Four live bars, 57 mm wide, run across the steel back of an 800 A terminal box, and two of these insulators hold them, 6,000 a year. Along the insulator from the middle of the four (up positive), the bars lie at ±39 and ±117 mm with their seats 53.5 mm off the steel, each with a hole for a 5/16 in screw; the back has 1/4-20 threads at 168.5 and -72 mm, 2 mm to one side of the bars' screws. In a fault each bar pushes up or down with about 2.6 kN for milliseconds, and live metal needs 13 mm of air to steel and a long path over the surface, in damp outdoor air.

The fault push acts at the top of a 53.5 mm post, so each bar's post must not tip. I mould all four in one beam of PBT-GF30, a flame-retardant glass-filled polyester that takes thread-forming screws.

Each bar sits on a tower 40 mm long that rises 8 mm above the beam, which lengthens the surface path between poles. Decks tie the upper three towers together. The lowest stands across a trough, because a wall screw needs that space; a second trough lies beyond the top tower. The towers' roots have 5 mm radii, since the push bends them there.

The piece is hollow from behind, with 3.5 mm walls and 1 degree of draft. Each screw boss is 15 mm across and 27 mm deep, tied to its tower's walls by four 2.5 mm ribs, which brace it against a twisting bar.

CAD program (FreeCAD, mm):

```python
"""Bus support."""

import FreeCAD as App
import Part
from FreeCAD import Vector
from math import radians, tan

WIDTH = 474
SHEET = 1.5
CLEAR_14 = 7.1
BUS_Z = 813
SUPPORT_Z = (981.5, 741)
POST_OFF = 2
BASE_W, BASE_T, BASE_END, WALL, DRAFT = 30, 4.5, 14, 3.5, 1
TOWER_L, TOWER_FREE, BOSS_D, BOSS_L, PILOT = 40, 8, 15, 27, (6.7, 7.2)
TOWER_R, RIB_T = 5, 2.5  # radius at a tower's root, and the four ribs that tie its boss to its walls
BAR_PITCH = 78
BAR_Y = 55
BAR_Z = [BUS_Z + (1.5 - i) * BAR_PITCH for i in range(4)]
BUS_POSTS = [(z - BUS_Z, BAR_Y - SHEET) for z in BAR_Z]
BUS_SCREWS = [(z - BUS_Z, POST_OFF) for z in SUPPORT_Z]
posts = BUS_POSTS
screws = BUS_SCREWS

slope = tan(radians(DRAFT))
top = BAR_Y - SHEET
rim = top - TOWER_FREE
faces = sorted(x + s * TOWER_L / 2 for x, _ in posts for s in (-1, 1))
ends = faces + [x + s * BASE_END for x, _ in screws for s in (-1, 1)]
start, end = min(ends), max(ends)
stops = [start + WALL, *faces, end - WALL]
towers = [(x, TOWER_L, height) for x, height in posts]
decks = [((x0 + x1) / 2, x0 - x1, min(h0, h1) - TOWER_FREE) for (x0, h0), (x1, h1) in zip(posts, posts[1:])
         if not any(x1 < x < x0 for x, _ in screws)]


def rounded(length, width, radius, z):
    x, y = length / 2 - radius, width / 2 - radius
    corners = [Vector(x, y, z), Vector(-x, y, z), Vector(-x, -y, z), Vector(x, -y, z)]
    if radius == 0:
        return Part.makePolygon(corners + corners[:1])
    arcs = [Part.makeCircle(radius, corner, Vector(0, 0, 1), 90 * i, 90 * (i + 1))
            for i, corner in enumerate(corners)]
    edges = []
    for arc, following in zip(arcs, arcs[1:] + arcs[:1]):
        line = Part.makeLine(arc.valueAt(arc.LastParameter), following.valueAt(following.FirstParameter))
        edges += [arc, line]
    return Part.Wire(edges)


def drafted(length, width, radius, z0, z1, draft):
    """Block that narrows from z0 to z1."""
    inset = abs(z1 - z0) * tan(radians(draft))
    wide = rounded(length, width, radius, z0)
    narrow = rounded(length - 2 * inset, width - 2 * inset, max(radius - inset, 0), z1)
    return Part.makeLoft([wide, narrow], True, True)


def real_edges(shape):
    return [e for e in shape.Edges if not e.Degenerated]


# side view: the towers stand on the rim, the first one flush with its end
steps = [(x + s * (TOWER_L / 2 - z * slope), z) for x, height in reversed(posts)
         for s, z in ((-1, rim), (-1, height), (1, height), (1, rim))]
outline = [(start, 0), *steps[1:], (end - rim * slope, rim), (end, 0), (start, 0)]
support = Part.Face(Part.makePolygon([Vector(x, BASE_W, z) for x, z in outline]))
support = support.extrude(Vector(0, -2 * BASE_W, 0))
roots = []
for e in support.Edges:
    c = e.CenterOfMass
    if start + WALL < c.x < end - WALL and abs(c.y) < 1 and abs(c.z - rim) < 0.01:
        roots.append(e)
support = support.makeFillet(TOWER_R, roots)

half = BASE_W / 2
outline = [(-half, 0), (half, 0), (half - top * slope, top), (top * slope - half, top), (-half, 0)]
section = Part.Face(Part.makePolygon([Vector(-WIDTH, y, z) for y, z in outline]))
section = section.extrude(Vector(2 * WIDTH, 0, 0))
support = support.common(section).removeSplitter()

for x0, x1 in zip(stops[::2], stops[1::2]):  # troughs
    if any(x0 < x < x1 for x, _ in screws):
        trough = drafted(x1 - x0 + rim * slope, BASE_W - 2 * WALL - rim * slope, WALL / 2,
                         BASE_T + rim, BASE_T, DRAFT / 2)
        support = support.cut(trough.translated(Vector((x0 + x1) / 2, 0, 0))).removeSplitter()

for x, length, height in towers + decks:  # hollow from behind
    hollow = drafted(length - 2 * WALL, BASE_W - 2 * WALL, WALL, 0, height - WALL, DRAFT)
    support = support.cut(hollow.translated(Vector(x, 0, 0))).removeSplitter()

for x, height in posts:
    foot = Vector(x, 0, height - BOSS_L)
    boss = Part.makeCone(BOSS_D / 2 - BOSS_L * slope, BOSS_D / 2, BOSS_L, foot)
    support = support.fuse(boss).removeSplitter()
    pilot = Part.makeCone(PILOT[0] / 2, PILOT[1] / 2, BOSS_L, foot)
    support = support.cut(pilot).removeSplitter()

for z in (top - WALL, BASE_T, rim - WALL):
    support = support.makeFillet(WALL / 4, [e for e in real_edges(support) if abs(e.CenterOfMass.z - z) < 0.01])

# ribs
inner = BOSS_D / 3
reach_x, reach_y = (TOWER_L - 1.5 * WALL) / 2, (BASE_W - 1.5 * WALL) / 2
rib_top = top - WALL
rib_foot = rib_top - (BOSS_L - WALL)
rib_x = drafted(reach_x - inner, RIB_T, 0, rib_top, rib_foot, DRAFT / 2)
rib_y = drafted(RIB_T, reach_y - inner, 0, rib_top, rib_foot, DRAFT / 2)
ribs = [rib_x.translated(Vector(x + s * (inner + reach_x) / 2, 0, 0)) for x, _ in posts for s in (-1, 1)]
ribs += [rib_y.translated(Vector(x, s * (inner + reach_y) / 2, 0)) for x, _ in posts for s in (-1, 1)]
# the ribs' roots are the edges that neither the ribs nor the hollow body had
known = Part.Compound(real_edges(support) + [e for rib in ribs for e in rib.Edges])
support = support.multiFuse(ribs).removeSplitter()
roots = []
for e in real_edges(support):
    middle = e.valueAt(e.getParameterByLength(e.Length / 2))
    if known.distToShape(Part.Vertex(middle))[0] > 0.01:
        roots.append(e)
support = support.makeFillet(RIB_T / 4, roots)

for x, y in screws:
    hole = Part.makeCone(CLEAR_14 / 2, CLEAR_14 / 2 + BASE_T * slope, BASE_T, Vector(x, y, 0))
    support = support.cut(hole)

result = support
Part.show(result)
```
